Each driven wheel of a slow field vehicle turns on an axle in two taper roller bearings 32008 (40 x 68 x 19 mm), and this part holds them. It mounts on the outboard face of a 6 mm steel plate with a 90.3 mm bore and four 11 mm holes on a 116 mm circle. Measured outboard from that face, the bearings lie at 13 to 32 mm and 68 to 87 mm, shaft seals of 50 x 72 x 8 mm at 3 to 11 mm and 88.5 to 96.5 mm, and the axle's turning flange starts at 99 mm. The ends of four M12 wheel bolts, on a 100 mm circle, stand out of that flange to 96.5 mm and turn with it. The tyre's middle is at 86 mm. It carries up to 5.3 kN, and a chain pulls the axle with 4.0 kN inboard of the plate. Mud and water reach both ends; 20 a year.

Both bearing seats must be in line and round, so the part is turned from C45 bar, bored from both ends, and its seats are then ground to 67.96 mm for a press fit.

Between the seats the bore narrows to 62 mm. That leaves two 3 mm shoulders, 36 mm apart, against which the outer rings stand back to back. At each end the bore opens to 72 mm for a seal.

The barrel is 86 mm outside and, with its flange, 97 mm long, which leaves 2 mm to the turning flange. The wheel bolts' ends pass beside the barrel, at least 1 mm clear of it, so it can't be made thicker there. The wheel's load at 86 mm gives 5.3 kN x 0.086 m = 456 N m, only 12 MPa in the barrel at a bearing seat. The wall is there to keep the seats round, not for strength.

A 140 x 12 mm flange at the inboard end has four M10 threads, so the screws go in through the plate. A 90 mm pilot, 4 mm long, centres the housing in the plate without standing through it. It is blackened, except on the ground seats.

CAD program (CadQuery, mm):

```python
"""Hub housing. Its origin is the middle of its outboard end, and z runs inboard: the plate's outboard face is at z = 97."""

import cadquery as cq

BEARING_OD = 68
BEARING_T = 19
BEARING_POCKET = BEARING_OD - 0.04
SEAL_OD = 72
SEAL_W = 8
SEAL_RING_L = 12
HUB_L = 97
BARREL_D, BARREL_BORE, HOUSING_FLANGE_D, HOUSING_FLANGE_T, HOUSING_PCD, PILOT_D, PILOT_L = 86, 62, 140, 12, 116, 90, 4


def housing_outline(length, ring_l):
    """Outside from the outboard end to the pilot, then inside back again. ring_l is the length of the ring on the axle on which the inboard seal runs; with 0 there is no such seal."""
    barrel, flange, pilot, seat, bore_r, seal = BARREL_D / 2, HOUSING_FLANGE_D / 2, PILOT_D / 2, BEARING_POCKET / 2, BARREL_BORE / 2, SEAL_OD / 2
    under, end, low, high = length - HOUSING_FLANGE_T, length + PILOT_L, SEAL_W + 2 + BEARING_T, length - ring_l - 1 - BEARING_T
    mouth = length - ring_l + 1 if ring_l else end
    return [(barrel - 1, 0), (barrel, 1), (barrel, under), (flange - 1, under), (flange, under + 1), (flange, length - 1), (flange - 1, length),
            (pilot, length), (pilot, end - 1), (pilot - 1, end), *([(seal + 0.5, end), (seal, end - 1.5), (seal, mouth)] if ring_l else []),
            (seat + 1, mouth), (seat, mouth - 1), (seat, high), (bore_r, high), (bore_r, low), (seat, low), (seat, SEAL_W + 1.5), (seat + 1, SEAL_W + 0.5),
            (seal, SEAL_W + 0.5), (seal, 1.5), (seal + 0.5, 0)]


length = HUB_L
ring_l = SEAL_RING_L

housing = (
    cq.Workplane("XZ")
    .polyline(housing_outline(length, ring_l))
    .close()
    .revolve(360, (0, 0, 0), (0, 1, 0))
    .copyWorkplane(cq.Workplane("XY", origin=(0, 0, length)))
    .polarArray(HOUSING_PCD / 2, 45, 360, 4)
    .hole(10, HOUSING_FLANGE_T)
)

result = housing
```
